- One of four legs of a quadcopter that takes off at 4.8 kg.
- Datum: ground below the craft's centre; x outward along the arm, z up, mm.
- Holds the arm's flat underside at z 133. The arm is 20 wide near x 126 and 17 wide from x 174 to 211.
- No holes may be made in the arm.
- Nuts and screw ends hang 5 below the arm at x 148.5 and 161.5, on one side, from 11 off its centreline outward. Motor screws begin at x 227.
- Load: 11.8 N at rest; a 10 cm drop on hard ground brings about 1.2 J to each leg. Feet also catch sideways.
- Outdoors, sun, damp grass. Broken legs are changed by the pilot.
- 48,000 a year.

A drop has to be absorbed, not resisted, so the leg is a closed springy loop of PA6 that flexes over its whole height. The band is 4.5 mm thick. It widens from 11 mm at the foot to 17 mm at the arm, where a sideways pull at the foot bends it most.

Its top is a straight run along the arm's underside, about 65 mm long, that cable ties can hold, so the arm needs no holes and a new leg takes minutes. At 17 mm it matches the narrow part of the arm and passes the nuts with more than 2 mm to spare.

The loop is moulded in a plain two-plate tool, parted in its middle plane with 0.6° of draft each way. The gate is at the foot, so the melt meets in the band under the arm, where the arm backs it. I estimate nearly 60 MPa in the 10 cm drop, close to first yield; that needs a test.

CAD program (build123d, mm):

```python
"""Leg. A springy moulded loop, parted in its middle plane: x along the arm, y up."""

import math
from build123d import *

MOTOR_X, MOTOR_Y = 162, 173
REACH = math.hypot(MOTOR_X, MOTOR_Y)
LOWER_T = 3
Z_LOWER = 130
Z_FLOOR = Z_LOWER + LOWER_T
NECK_W = 17
LEG_W, LEG_T, LEG_DRAFT = 11, 4.5, 0.6
LEG_SEAT = NECK_W  # the band widens toward the arm
LEG_HIP, LEG_FOOT, LEG_CURL = (123.5, Z_FLOOR - 6, 6), (172, 10.5, 10.5), (189, Z_FLOOR - 8, 8)  # along the arm, up, radius
LEG_BACK_R, LEG_FRONT_R = 160, 68


def tangent_points(a, b, radius):
    """Where an arc touches the circles a and b (x, y, radius): it runs round both, or with a negative radius outside both."""
    p, q = Vector(a[:2]), Vector(b[:2])
    ra, rb, d = abs(radius - a[2]), abs(radius - b[2]), (q - p).length
    along = (ra * ra - rb * rb + d * d) / (2 * d)
    way = (q - p) / d
    centre = p + way * along + Vector(-way.Y, way.X) * math.copysign(math.sqrt(ra * ra - along * along), radius)
    return [centre + (c - centre).normalized() * abs(radius) for c in (p, q)]


hip, heel = tangent_points(LEG_HIP, LEG_FOOT, LEG_BACK_R)
toe, curl = tangent_points(LEG_FOOT, LEG_CURL, -LEG_FRONT_R)
with BuildPart() as leg:
    with BuildSketch():
        with BuildLine():
            edge = Line((LEG_CURL[0], Z_FLOOR), (LEG_HIP[0], Z_FLOOR))
            for end in (hip, heel, toe, curl, edge @ 0):
                edge = TangentArc(edge @ 1, end, tangent=edge % 1)
        make_face()
        offset(amount=-LEG_T, mode=Mode.SUBTRACT)
    extrude(amount=LEG_SEAT / 2, taper=LEG_DRAFT)
    with BuildSketch(Plane.YZ):
        with BuildLine():
            flare = TangentArc((-1, LEG_W / 2), (Z_FLOOR - LEG_T, LEG_SEAT / 2), tangent=(1, 0))
            Polyline(flare @ 1, (Z_FLOOR - LEG_T, LEG_SEAT), (-1, LEG_SEAT), flare @ 0)
        make_face()
    extrude(amount=REACH, both=True, mode=Mode.SUBTRACT)
    mirror(about=Plane.XY)

result = leg.part
```
